- Joins a gripper's handlebar to the boom that carries it.
- Datum: the plate's centre, on the axis of the boom, a 31.75 mm square steel tube that ends on its back.
- In front: a level 25.4 mm handlebar tube, its axis 16.4 mm off the plate's face, held by two split clamps. They are centred 23 mm left and right, each 22.2 mm wide and 48 mm high, with M6 screws 17.5 mm above and below centre.
- Two 6 mm cables and a 6 mm air tube run from left to right along the top edge and must be held there by a 4.8 mm cable tie.
- Load: 100 N at the handle, 350 mm below centre.
- Workshop air; 20 needed yearly.

The push makes 35 N m, which the screws take over 35 mm of height: 1,000 N, or 500 N on each of two. It also tries to turn the round tube in its clamps, where only friction holds it: at a coefficient of 0.15, each of the four screws must clamp with 35,000 / (4 x 0.15 x 25.4) = 2,300 N. Tightened to 6 N m, an M6 screw gives about 5,000 N. There is no good access for nuts behind the plate beside the boom, so the plate itself is tapped. A thickness of 6.35 mm gives the M6 screws a thread about as deep as their diameter.

The outline, 74 x 56 mm, covers the feet of both clamps with a few millimetres to spare. It is laser-cut from S235, which welds easily to the boom; threads are cut after welding, so heat and spatter can't spoil them.

A 24 mm wide tab rises 6 mm above the top edge, with a 7 mm eye for the cable tie just below it. The lines rest on the tab's edge, and the tie goes through the eye and round them.

CAD program (CadQuery, mm):

```python
"""Clamp plate, drawn lying on its back: the origin is the middle of the back face, y points up and z to the handlebar."""

import cadquery as cq

CLAMP_PLATE_T, CLAMP_PLATE = 6.35, (74, -28, 34)
CLAMP_SCREW = 17.5
TOP_CLAMP_U = 23
TIE_V = CLAMP_PLATE[2] - 10

width, low, high = CLAMP_PLATE

tongue = (
    cq.Workplane("XY")
    .center(0, high / 2)
    .rect(24, high)
    .extrude(CLAMP_PLATE_T)
    .edges("|Z and >Y")
    .fillet(3)
)

plate = (
    cq.Workplane("XY")
    .rect(width, -2 * low)
    .extrude(CLAMP_PLATE_T)
    .edges("|Z")
    .fillet(4)
    .union(tongue)
    .faces(">Z")
    .workplane(origin=(0, 0, 0))
    .pushPoints([(0, TIE_V)])
    .hole(7)
    .faces(">Z")
    .workplane(origin=(0, 0, 0))
    .rarray(2 * TOP_CLAMP_U, 2 * CLAMP_SCREW, 2, 2)
    .hole(6)
)

result = plate
```
